- Carries grease from a nipple outside a hollow iron column to a worm and its wheel inside, out of reach.
- Datum: the point of the worm's axis nearest the wheel's axis. y runs along the worm toward the nipple, z up, x away from the wheel.
- Nipple port: in the column's outer face at x -21, y 172, z +106. Its thread takes the first 10 mm; behind it a 6.1 mm hole runs through the rest of the 28 mm wall.
- Wheel: upright axis at x -66, 107.5 mm across, top of the rim at z +10; its hub, 48 mm across, rises to z +16. The mesh is at x -16, y 0.
- Keep clear of the worm's bearing boss, 72 mm across, from y 75 to the wall, and of a 38 mm screw on the wheel's axis.
- Hand grease gun, weekly. No load, some vibration.
- 60 a year.

The mesh lies almost straight in from the port and below it, past the end of the bearing boss, so the pipe needs only one bend: straight in from the wall, then straight down.

Soft copper tube bends by hand tools and doesn't rust. Its 6 mm outside fits the drilled hole, where 16 mm of it is fixed with retaining compound. The 4 mm bore holds about 3 cm³ over a length of some 236 mm, so the first greasing has to fill the pipe before anything reaches the teeth.

The bend has an 18 mm radius, three times the diameter, which keeps the tube round without a mandrel. The level run passes 67 mm above the boss.

The open end stops 12 mm above the wheel's rim, 5 mm from the line of the mesh. Grease drops beside the meshing teeth, and the pipe touches nothing that turns.

CAD program (CadQuery, mm):

```python
"""Grease pipe. The brief's datum, on the worm's axis, lies at (966, 0, 1089) here; the axes point the same ways."""

import cadquery as cq

COLUMN_Y = 172
WORM_GREASE = (945, 1195)
GREASE_PIPE = (6, 4, 18)
HANDWHEEL_Z = 1089

d, inside, bend = GREASE_PIPE
x, z = WORM_GREASE

# from the column's nipple to the mesh of the lift worm
path = (
    cq.Workplane("YZ", origin=(x, 0, 0))
    .moveTo(COLUMN_Y - 12, z)
    .lineTo(bend, z)
    .tangentArcPoint((0, z - bend), relative=False)
    .lineTo(0, HANDWHEEL_Z + 22)
)
tube = (
    cq.Workplane("XZ", origin=(x, COLUMN_Y - 12, z))
    .circle(d / 2)
    .circle(inside / 2)
    .sweep(path)
)

result = tube
```
